Output gear and shaft of a small servo. Heights in millimetres from its underside, which rests on a pinion.
- Driven at 3.875:1 by an 8-tooth pinion: module 0.3, 20 degrees, shift +0.45, tips 3.22, centres 5.85, full teeth from below 0 to 3.85.
- Upper bearing: bush bore 4.83, from 5.3 to 6.9; it also takes a pull on the shaft.
- Lower bearing: a 1.29 sensor stem enters 6.3 from below, round for 1.6, then from 1.9 with a sprung flat 0.4 to 0.48 off centre. No play in angle; must slide off by hand.
- A 1.2 spring pin at radius 3.25, in line with that flat, is the end stop; the lid's stop begins at 3.25.
- A spline sleeve, hexagon hole 3.04, sits from 9.65 to 12.85. An M2 screw reaches down to 9.45.
- 0.137 N m at stall.
- 100,000 a year; finest hob module 0.3.

Wheel, journal, sensor socket and stop hole are one piece, so the sensor's flat cannot shift against the stop, and no press fit swells the journal.

The blank is cold-headed in C260 brass. That forms the hexagon and leaves the wheel hard, which it needs: 137 / 4.65 = 29.5 N on a 3.0 face gives about 210 MPa at the tooth roots. It is then turned, broached and hobbed with 31 teeth.

A 5.2 collar ends 0.2 below the bush and takes a pull. The journal is 4.795, for 0.035 play. Above it the neck narrows to 4.2 and forms the sleeve's shoulder.

The socket is 1.3, round for 2.0 and then a D with its flat at 0.45, so the sprung stem presses on it. The D runs out into the tapped hole. The 3.0 hexagon ends at 12.75, 0.1 below the sleeve's top, so the horn's screw can clamp the sleeve.

The model, in CadQuery:

```python
"""Output gear."""

import math
import cadquery as cq

EDGE_R = 0.2
TURRET_TOP = 27.4
DECK_TOP = 15.7
MODULE = 0.3
WHEEL_TEETH = 31
SHIFT = 0.45
BACKLASH = 0.01
WHEEL_D = 9.7
END_PLAY = 0.2
LEAD_IN = 0.1
WHEEL_FACE = 1.0
WHEEL_GAP = 0.35
NOSE_L = 0.2
OUTPUT_Z = DECK_TOP + NOSE_L + 3 * (WHEEL_FACE + WHEEL_GAP)
OUTPUT_FACE, OUTPUT_L = 3.0, 12.75
BUSH_BORE = 4.83
BUSH_Z = 25.25
COLLAR_D, COLLAR_TOP = 5.2, BUSH_Z - END_PLAY - OUTPUT_Z  # thrust collar, which takes a pull on the horn
JOURNAL_PLAY = 0.035
JOURNAL_D, JOURNAL_TOP, NECK_D = BUSH_BORE - JOURNAL_PLAY, TURRET_TOP + EDGE_R - OUTPUT_Z, 4.2
SPLINE_L = 3.2
HEX_AF = 3.0
RELIEF_D = 2.9
RELIEF_W = 0.7
SLEEVE_Z = OUTPUT_L + LEAD_IN - SPLINE_L
THREAD_D = 2
THREAD_L = 4.2
TAP_DRILL = 1.6
TAP_DRILL_L = 5.6
SOCKET_D, SOCKET_L, SOCKET_FLAT = 1.3, 2.0, 0.45  # the stem slides in: round for SOCKET_L, then a D that runs out into the tapped hole
STOP_R = 3.25
STOP_HOLE = 1.2


def polar(radius, degrees):
    return radius * math.cos(math.radians(degrees)), radius * math.sin(math.radians(degrees))


def tooth_outline(teeth, shift, tip_d, backlash=BACKLASH):
    """Involute teeth of 20 degrees, with one tooth on +x."""
    angle = math.radians(20)
    base = MODULE * teeth / 2 * math.cos(angle)
    tip, root = tip_d / 2, MODULE * (teeth / 2 - 1.25 + shift)

    def half(radius):
        roll = math.acos(min(base / radius, 1))
        thick = (math.pi / 2 + 2 * shift * math.tan(angle) - backlash / MODULE) / teeth
        return math.degrees(thick + math.tan(angle) - angle - math.tan(roll) + roll)

    pitch, flank = 360 / teeth, (base + tip) / 2
    outline = cq.Workplane("XY").moveTo(*polar(root, -half(base)))
    for middle in (k * pitch for k in range(teeth)):
        outline = (
            outline.lineTo(*polar(base, middle - half(base)))
            .threePointArc(polar(flank, middle - half(flank)), polar(tip, middle - half(tip)))
            .threePointArc(polar(tip, middle), polar(tip, middle + half(tip)))
            .threePointArc(polar(flank, middle + half(flank)), polar(base, middle + half(base)))
            .lineTo(*polar(root, middle + half(base)))
            .threePointArc(polar(root, middle + pitch / 2), polar(root, middle + pitch - half(base)))
        )
    return outline.close()


def drilled(d, depth):
    """Half section of a blind hole from z = 0 down, with the drill's point."""
    return [(0, 0), (0, -depth - 0.3 * d), (d / 2, -depth), (d / 2, 0)]


def hub_profile():
    """Radius and height along the output gear's hub, up to the sleeve's shoulder: thrust collar, journal, lead-in, neck."""
    collar, journal, neck = COLLAR_D / 2, JOURNAL_D / 2, NECK_D / 2
    return [(collar, OUTPUT_FACE), (collar, COLLAR_TOP), (journal, COLLAR_TOP), (journal, JOURNAL_TOP), (neck, JOURNAL_TOP + journal - neck), (neck, SLEEVE_Z)]


def turned(points):
    """Solid of revolution about z from its half section."""
    return cq.Workplane("XZ").polyline(points).close().revolve(360, (0, 0, 0), (0, 1, 0))


def socket_plan():
    half_flat = math.sqrt((SOCKET_D / 2) ** 2 - SOCKET_FLAT**2)
    return (
        cq.Workplane("XY")
        .moveTo(SOCKET_FLAT, half_flat)
        .threePointArc((-SOCKET_D / 2, 0), (SOCKET_FLAT, -half_flat))
        .close()
    )


# Hexagon for the spline sleeve, with its lead-in
gear = (
    cq.Workplane("XY", origin=(0, 0, SLEEVE_Z + RELIEF_W))
    .polygon(6, HEX_AF / math.cos(math.radians(30)))
    .extrude(OUTPUT_L - SLEEVE_Z - RELIEF_W)
    .cut(turned([(HEX_AF / 2 - LEAD_IN, OUTPUT_L), (HEX_AF, OUTPUT_L - HEX_AF / 2 - LEAD_IN), (HEX_AF, OUTPUT_L)]))
)

# Hub and wheel
hub = turned([(0, OUTPUT_FACE), *hub_profile(), (RELIEF_D / 2, SLEEVE_Z), (RELIEF_D / 2, SLEEVE_Z + RELIEF_W), (0, SLEEVE_Z + RELIEF_W)])
wheel = tooth_outline(WHEEL_TEETH, -SHIFT, WHEEL_D).extrude(OUTPUT_FACE)
gear = gear.union(hub).union(wheel)

# Tapped hole for the horn's screw, socket for the sensor's stem, and the stop pin's hole
gear = (
    gear.cut(turned([(r, OUTPUT_L + z) for r, z in drilled(TAP_DRILL, TAP_DRILL_L)]))
    .cut(turned([(r, -z) for r, z in drilled(SOCKET_D, SOCKET_L)]))
    .cut(socket_plan().extrude(OUTPUT_L))
    .faces(">Z")
    .workplane(origin=(0, 0, OUTPUT_L))
    .cskHole(THREAD_D, THREAD_D + 2 * LEAD_IN, 90, THREAD_L)
    .faces("<Z")
    .workplane(origin=(0, 0, 0))
    .cskHole(SOCKET_D, SOCKET_D + 2 * LEAD_IN, 90, SOCKET_L)
    .cut(cq.Workplane("XY").moveTo(STOP_R, 0).circle(STOP_HOLE / 2).extrude(OUTPUT_FACE))
)

result = gear
```
